This frame stands on a robot's second-arm plate and reaches back over the elbow, to lead cables into the head. Datum: plate top, on the elbow axis; x points away from the tool.

1. Plate: M4 from below at (-140, ±37.5), (-288, ±17.5); 4 mm dowels at (-163, ±37.5).
2. The first arm turns ±137.5° from x beneath: hub Ø141, top z 100; beam 98 wide, z 22 to 90. Each flank of the beam has a notch 21 deep: above z 55 from 86 off the axis, and above z 80 from 70; from 105 on it runs out at 45°, and ends at 126.
3. At each stop a 14 x 14 x 5 pad, z 36, meets the beam's flank 84 from the axis. Torque: 73 N m.
4. Cable bush on the axis: body Ø70.6, flange Ø88 at z 109; M3 at (0, ±40.3). A lid, Ø100 with a Ø90 skirt, closes the top at z 140; its catches snap under a ledge 6.5 lower.
5. Head bracket, z 136: M4 at (-129, ±22). Strap below, z 131: M4 at (-114, ±19). The head's plastic cover closes the frame from above: its rim, on foam squeezed to 1 mm, follows a seam that climbs from z 28 at the front, and crosses the cable duct at x -106.
6. Inside: a 64 wide drive block, x -282 to -136, and a 15 mm square cable bundle. Behind the block, other parts of the drive reach x -117 up to z 8, and x -128 up to z 99.
7. 400 a year; no metal dies.

The frame must surround a drive, then turn into a covered duct over a swinging arm. That is a casting: A356 in sand, with milled seats.

The lower part is a shell 84 wide with 5 mm walls, open at the top, where the core is held and the drive stays reachable. A raised band makes it 89 across; the band's upper edge carries the cover's foam, and the wall stands 5 mm above it as a tongue inside the cover's rim. The shell's back is a nose with flanks at 46° to x, which clears the folded beam; the band over it passes through the beam's notches. A wedge at the nose's foot gives each pad a flat seat. The stop force is 73 / 0.084 = 870 N, or 4.4 MPa on a pad. That is the drive's steady push: the controller slows the arm before its stops, and a blow at speed would be harder.

Above, a duct 52 wide inside leads to the elbow axis. Its 5 mm roof carries the bracket on top and the strap below. The bush sits in a milled bore, and a Ø90 opening over it gives access to the cables; a notch lets the lid be prised off.

Bosses, Ø11 and 17 high, take the plate's screws and dowels. On the rear four, the inner flanks are milled to clear the drive block. The sides have 1.35° of draft.

CAD program (CadQuery, mm):

```python
"""Elbow bridge. Heights count from the robot's foot: the plate's top, the brief's z = 0, lies at z = 280 here."""

import math
import cadquery as cq

PITCH = {3: 0.5, 4: 0.7, 5: 0.8, 6: 1, 8: 1.25}
CLEAR = {3: 3.4, 4: 4.5, 5: 5.5, 6: 6.6, 8: 9, 10: 11}


def tan(degrees):
    return math.tan(math.radians(degrees))


def pairs(*points):
    return [(x, side * y) for x, y in points for side in (1, -1)]


def mirrored(half):
    """A whole outline from the corners of its +y half."""
    return half + [(c[0], -c[1], *c[2:]) for c in half[::-1] if c[1]]


STOP_ANGLE = 137.5
BUFFER_T = 5
SLIP = 0.05
LEAD_IN = 0.5
CAST_DRAFT = 1.1
SKIRT_UNDER, BUSH_SEAT, TROUGH_FLOOR = 381, 389, 393
BUSH_D = 70.6
BUSH_FLANGE_D = 88
BUSH_SCREWS = pairs((0, 40.3))
ELBOW_D = 141
HUB_TOP = 380
BEAM_W = 98
CAST_STOCK = 2
PLATE_TOP = 280
NOSE_X = -258
WAIST_R = 50
WEDGE_REACH = (72, 93)
WEDGE_TOP = 326
HOUSING_W = 64
SIDE_DRAFT, FRAME_W, FRAME_WALL, FRAME_CORNER, FRAME_NOSE = 1.35, 84, 5, -123, -83  # elbow bridge
BAND, BAND_D, DECK, BAND_UNDER, TONGUE_H = 2.4, 147, 407, 386, 5
TONGUE_STEP = 0.7
SEAM = [(-320, 308), (-184, 308, 174), (-88.5, DECK, 52), (90, DECK)]  # upper edge of the band
HEM = [(-320, 277), (-183, 277, 188), (-74, BAND_UNDER, 48), (90, BAND_UNDER)]  # its lower edge
RIDGE_W, RIDGE_TOP, RIDGE_FRONT, HOOD_UNDER, HATCH_BACK = 62, 417, -134, 400, -126
CROWN_D, CROWN_TOP, LID_D, LID_BORE = 108, 420, 100, 90
CROWN_T = 8
LID_LEDGE = 6.5
PRY_W = 8
PRY_DEPTH = 1.5
FRAME_SCREWS, FRAME_DOWELS, FRAME_BOSS_D, FRAME_BOSS_H = pairs((-140, 37.5), (-288, 17.5)), pairs((-163, 37.5)), 11, 17
HEAD_STRAP_X, HEAD_STRAP_PITCH, DUCT_ROOF, MAST_SCREWS = -114, 38, 411, pairs((-129, 22))
MAST_FOOT = RIDGE_TOP - 1
# rows of kind, d, depth, points, z; each hole runs up from z, or down if its depth is negative
FRAME_HOLES = [
    ("tap", 4, 11, FRAME_SCREWS, PLATE_TOP),
    ("ream", 4 + SLIP, 6, FRAME_DOWELS, PLATE_TOP),
    ("tap through", 3, BUSH_SEAT - SKIRT_UNDER, BUSH_SCREWS, SKIRT_UNDER),
    ("tap through", 4, DUCT_ROOF - MAST_FOOT, MAST_SCREWS, MAST_FOOT),
    ("through", CLEAR[4], DUCT_ROOF - MAST_FOOT, pairs((HEAD_STRAP_X, HEAD_STRAP_PITCH / 2)), MAST_FOOT)]


def figure(corners, plane="XY", z=0):
    """A closed outline; a third number rounds its corner."""
    points = [cq.Vector(c[0], c[1], 0) for c in corners]
    path = []
    for i, (x, y, *radius) in enumerate(corners):
        p = points[i]
        if radius:
            r = radius[0]
            back = (points[i - 1] - p).normalized()
            ahead = (points[(i + 1) % len(points)] - p).normalized()
            half = back.getAngle(ahead) / 2
            middle = p + (back + ahead).normalized() * (r / math.sin(half) - r)
            reach = r / math.tan(half)
            stops = [p + back * reach, middle, p + ahead * reach]
        else:
            stops = [p]
        path.append([(s.x, s.y) for s in stops])
    outline = cq.Workplane(plane, origin=(0, 0, z)).moveTo(*path[0][-1])
    for stops in path[1:] + path[:1]:
        outline = outline.lineTo(*stops[0])
        if len(stops) > 1:
            outline = outline.threePointArc(stops[1], stops[2])
    return outline.close()


def drafted(outline, *sizes):
    """Raises an outline from the plate's top to the crown's; the draft narrows it on the way."""
    low = outline(PLATE_TOP, 0, *sizes)
    high = outline(CROWN_TOP, (CROWN_TOP - PLATE_TOP) * tan(SIDE_DRAFT), *sizes)
    return cq.Workplane(obj=cq.Solid.makeLoft([low.val(), high.val()], True))


def turn(corners):
    """Revolves (radius, height) corners about the upright axis."""
    return figure(corners, "XZ").revolve(360, (0, 0), (0, 1))


def round_bar(d, low, high, points=((0, 0),)):
    return cq.Workplane("XY", origin=(0, 0, low)).pushPoints(list(points)).circle(d / 2).extrude(high - low)


def block(xs, ys, zs):
    return cq.Workplane("XY", origin=(min(xs), min(ys), min(zs))).box(
        abs(xs[1] - xs[0]), abs(ys[1] - ys[0]), abs(zs[1] - zs[0]), centered=False)


def pilot_bore(d, mouth, end):
    """An upright bore with a lead-in at its mouth."""
    way = math.copysign(LEAD_IN, end - mouth)
    return turn([(0, mouth), (d / 2 + LEAD_IN, mouth), (d / 2, mouth + way), (d / 2, end), (0, end)])


def cut_holes(body, table):
    for kind, d, depth, points, z in table:
        body = body.cut(round_bar(d, z, z + depth, points))
        if kind == "tap":
            body = body.cut(round_bar(d - PITCH[d], z, z + depth + 2 * PITCH[d], points))
        if kind == "ream":
            body = body.cut(round_bar(round(d) - 0.2, z, z + depth + 1, points))
    return body


def across(corners, lean=0, reach=110):
    """A side outline drawn right across the product. lean: the degrees by which it climbs to each side of the middle, a casting's draft."""
    face = cq.Face.makeFromWires(figure(corners, "XZ").val())
    left, right = [cq.Solid.extrudeLinear(face, cq.Vector(0, side * reach, reach * tan(lean))) for side in (1, -1)]
    return cq.Workplane(obj=left).union(cq.Workplane(obj=right))


def above(line, lean=0, shift=0):
    """All that lies over a line of the side outline."""
    return across([(x, z + shift, *r) for x, z, *r in line] + [(line[-1][0], 700), (line[0][0], 700)], lean)


def below(line, lean=0, shift=0):
    return across([(x, z + shift, *r) for x, z, *r in line] + [(line[-1][0], -50), (line[0][0], -50)], lean)


def flat(z):
    return [(-450, z), (250, z)]


def band_outline(z, shrink):
    """A disc about the origin with a round-ended bar out to the nose, blended at the waist."""
    radius, side, blend = BAND_D / 2 - shrink, FRAME_W / 2 + BAND - shrink, WAIST_R + shrink
    waist_x = -math.sqrt((radius + blend) ** 2 - (side + blend) ** 2)
    share = radius / (radius + blend)
    x, y = waist_x * share, (side + blend) * share  # where the blend meets the disc
    return (
        cq.Workplane("XY", origin=(0, 0, z))
        .moveTo(NOSE_X, side)
        .lineTo(waist_x, side)
        .tangentArcPoint((x, y), relative=False)
        .threePointArc((radius, 0), (x, -y))
        .tangentArcPoint((waist_x, -side), relative=False)
        .lineTo(NOSE_X, -side)
        .threePointArc((NOSE_X - side, 0), (NOSE_X, side))
        .close()
    )


def frame_outline(z, shrink, inset=0):
    """A round nose toward -x, straight sides and a blunt point behind them."""
    side = FRAME_W / 2 - inset
    corner, point = FRAME_CORNER - 0.41 * inset, FRAME_NOSE - 1.41 * inset
    slope = math.atan2(side, point - corner)
    centre = point - (22 - inset) / math.sin(slope)
    side, radius = side - shrink, 22 - inset - shrink
    corner -= shrink * math.tan(slope / 2)
    x, y = centre + radius * math.sin(slope), radius * math.cos(slope)
    return (
        cq.Workplane("XY", origin=(0, 0, z))
        .moveTo(NOSE_X, side)
        .lineTo(corner, side)
        .lineTo(x, y)
        .threePointArc((centre + radius, 0), (x, -y))
        .lineTo(corner, -side)
        .lineTo(NOSE_X, -side)
        .threePointArc((NOSE_X - side, 0), (NOSE_X, side))
        .close()
    )


SWEEP_DRAFT = 1.6  # on the band's sloping edges


def beside_beam(reach, gap):
    """A point of the second arm, so far along the beam and so far from its flank when the elbow lies at its stop."""
    turned = cq.Location((0, 0, 0), (0, 0, 1), STOP_ANGLE) * cq.Location((reach, BEAM_W / 2 + gap, 0))
    return turned.toTuple()[0][:2]


def wedge():
    """Fills out the foot of the bridge's nose; its flanks are the seats of the elbow's buffers."""
    inner, outer = [beside_beam(reach, BUFFER_T) for reach in WEDGE_REACH]
    return (
        figure(mirrored([(outer[0] - 1, 0), outer, inner, (inner[0] + 0.3, 0)]), z=PLATE_TOP)
        .extrude(WEDGE_TOP + 1 - PLATE_TOP)
        .cut(above(flat(WEDGE_TOP), -CAST_DRAFT))
    )


def frame_body():
    step = SEAM[1][1] + (HATCH_BACK - SEAM[1][0]) * (DECK - SEAM[1][1]) / (SEAM[2][0] - SEAM[1][0])
    wall = drafted(frame_outline).cut(above(SEAM, -SWEEP_DRAFT, -2))
    tongue = drafted(frame_outline, TONGUE_STEP).cut(
        above([*SEAM[:2], (HATCH_BACK, step), (HATCH_BACK + 2, step - 2 * TONGUE_H), (0, DECK - 2 * TONGUE_H + 20)], -SWEEP_DRAFT, TONGUE_H))
    ridge = (
        figure(mirrored([(RIDGE_FRONT, 0), (RIDGE_FRONT + 0.7, RIDGE_W / 2), (0, RIDGE_W / 2)]), z=PLATE_TOP)
        .extrude(CROWN_TOP - PLATE_TOP)
        .cut(above(flat(RIDGE_TOP), -CAST_DRAFT))
        .edges()
        .filter(lambda e: e.Center().z > HOOD_UNDER and abs(e.Center().y) > RIDGE_W / 2 - 0.1)
        .fillet(2)
        .cut(below(HEM, SWEEP_DRAFT, 8))
    )
    crown = turn([(0, DECK - 5), (ELBOW_D / 2 - 1, DECK - 5), (ELBOW_D / 2 - 1, DECK - 2), (CROWN_D / 2 + 5, DECK + 4, 20), (CROWN_D / 2 - 1, CROWN_TOP), (0, CROWN_TOP)])
    body = (
        drafted(band_outline)
        .cut(above(SEAM, -SWEEP_DRAFT))
        .cut(below(HEM, SWEEP_DRAFT))
        .union(round_bar(ELBOW_D - 3, SKIRT_UNDER, BUSH_SEAT + 3))
    )
    for part in (wall, tongue, ridge, crown, wedge()):
        body = body.union(part)
    return body


def frame_core():
    duct, mouth = RIDGE_W / 2 - FRAME_WALL, LID_BORE / 2 - CAST_STOCK
    passage = block((RIDGE_FRONT - 1, 0), (-duct, duct), (PLATE_TOP, DUCT_ROOF)).cut(below(HEM, 0, 7))
    trough = turn([
        (0, SKIRT_UNDER - 1), (BUSH_D / 2 - 2.5, SKIRT_UNDER - 1), (BUSH_D / 2 - 2.5, TROUGH_FLOOR), (ELBOW_D / 2 - 8, TROUGH_FLOOR, 3), (ELBOW_D / 2 - 8, DECK - 5, 3),
        (mouth + 6, CROWN_TOP - CROWN_T), (mouth, CROWN_TOP - CROWN_T), (mouth, CROWN_TOP), (0, CROWN_TOP)])
    return (
        drafted(frame_outline, FRAME_WALL)
        .cut(across([(RIDGE_FRONT, 500), (RIDGE_FRONT, HOOD_UNDER), (HATCH_BACK, HOOD_UNDER), (HATCH_BACK, HOOD_UNDER - 42), (-60, HOOD_UNDER - 42), (-60, 500)]))
        .cut(round_bar(FRAME_BOSS_D, PLATE_TOP, PLATE_TOP + FRAME_BOSS_H, FRAME_SCREWS + FRAME_DOWELS))
        .union(passage)
        .union(trough)
    )


MAST_SEAT_X = (RIDGE_FRONT - 1, HEAD_STRAP_X + 5)
PRY_Y = LID_D / 2 + 1, CROWN_D / 2 + PRY_W
HOUSING_ROOM_X, HOUSING_ROOM_W = (FRAME_DOWELS[0][0] - 10, FRAME_SCREWS[0][0] + 10), HOUSING_W + 3  # the bosses' flanks are milled to clear the drive block


def housing_room(z):
    return figure(mirrored([(x, HOUSING_ROOM_W / 2, 6.5) for x in HOUSING_ROOM_X]), z=z)


# a notch to prise the lid off
notch = (
    cq.Workplane("XY", origin=(0, sum(PRY_Y) / 2, CROWN_TOP))
    .slot2D(PRY_Y[1] - PRY_Y[0] + PRY_W, PRY_W, 90)
    .extrude(-PRY_DEPTH)
)

bridge = (
    frame_body()
    .cut(frame_core())
    .cut(pilot_bore(BUSH_D, BUSH_SEAT, HUB_TOP))
    .cut(round_bar(BUSH_FLANGE_D + 1, BUSH_SEAT, TROUGH_FLOOR + 1))
    .cut(housing_room(PLATE_TOP).extrude(FRAME_BOSS_H + 1))
    .cut(pilot_bore(LID_BORE, CROWN_TOP, CROWN_TOP - CROWN_T - 1))
    .cut(notch)
    .cut(round_bar(LID_BORE + 3, CROWN_TOP - LID_LEDGE - 3, CROWN_TOP - LID_LEDGE))
    .cut(block(MAST_SEAT_X, (-RIDGE_W, RIDGE_W), (MAST_FOOT, RIDGE_TOP + 1)))
)

result = cut_holes(bridge, FRAME_HOLES)
```
